The stern handle of a survey boat is screwed through a thin plastic deck. The screws need something to pull against from inside.

From the centre of the handle's footprint:

1. The deck is 3 mm ASA and slopes at 62° to the horizontal. Its inside is flat for 32 mm up the slope, from 17 mm below the centre to 15 mm above it, by 140 mm across. At 18 mm above the centre it has curved inward by about 0.1 mm.
2. The handle has four M5 threads, 11 mm up and down the slope and 50 mm to each side, each 12 mm deep. Screws enter from inside the boat.
3. The grip's centre stands 45 mm off the deck.
4. A person lifts with up to 250 N, straight up.
5. The space behind is closed after assembly, so the piece must stay in place if a screw is taken out. The air there can be damp.

Yearly need: 300.

Most of the lift runs along the slope: 250 × sin 62° = 221 N, at 45 mm from the deck. That tips the handle with 9.9 N m. Shared by two screws at a pitch of 22 mm it gives 225 N each, and the direct pull adds 29 N, so about 255 N on the worst screw.

Under bare screw heads the ASA would creep. One plate behind all four spreads the load and ties the two feet together. It is 36 × 130 mm and 3 mm thick. Its upper edge runs 3 mm past the flat, where the deck curves in by about 0.1 mm, and the sealant under the plate takes that up. An M5 × 16 screw then still enters its thread by nearly 10 mm.

Aluminium 5052-H32 resists damp without a coating. The plate is laser cut with 5.5 mm holes and R8 corners, then tumbled so that no burr bites into the deck. A bed of sealant keeps it in place.

CAD program (build123d, mm):

```python
"""Handle plate: x runs along the slope, and z into the boat from the face against the deck."""

from build123d import *

SIDES = (-1, 1)  # either way from the centre
CLEAR = {2: 2.4, 3: 3.4, 4: 4.5, 5: 5.5}  # ISO 273 medium
STERN_LEG_Y = 50
STERN_HANDLE_FEET = [(end * 11, side * STERN_LEG_Y) for end in SIDES for side in SIDES]  # one screw above the other takes the grip's leverage
HANDLE_PLATE = (36, 130, 3)

with BuildPart() as plate:
    with BuildSketch():
        RectangleRounded(*HANDLE_PLATE[:2], 8)
        with Locations(*STERN_HANDLE_FEET):
            Circle(CLEAR[5] / 2, mode=Mode.SUBTRACT)
    extrude(amount=HANDLE_PLATE[2])

result = plate.part
```
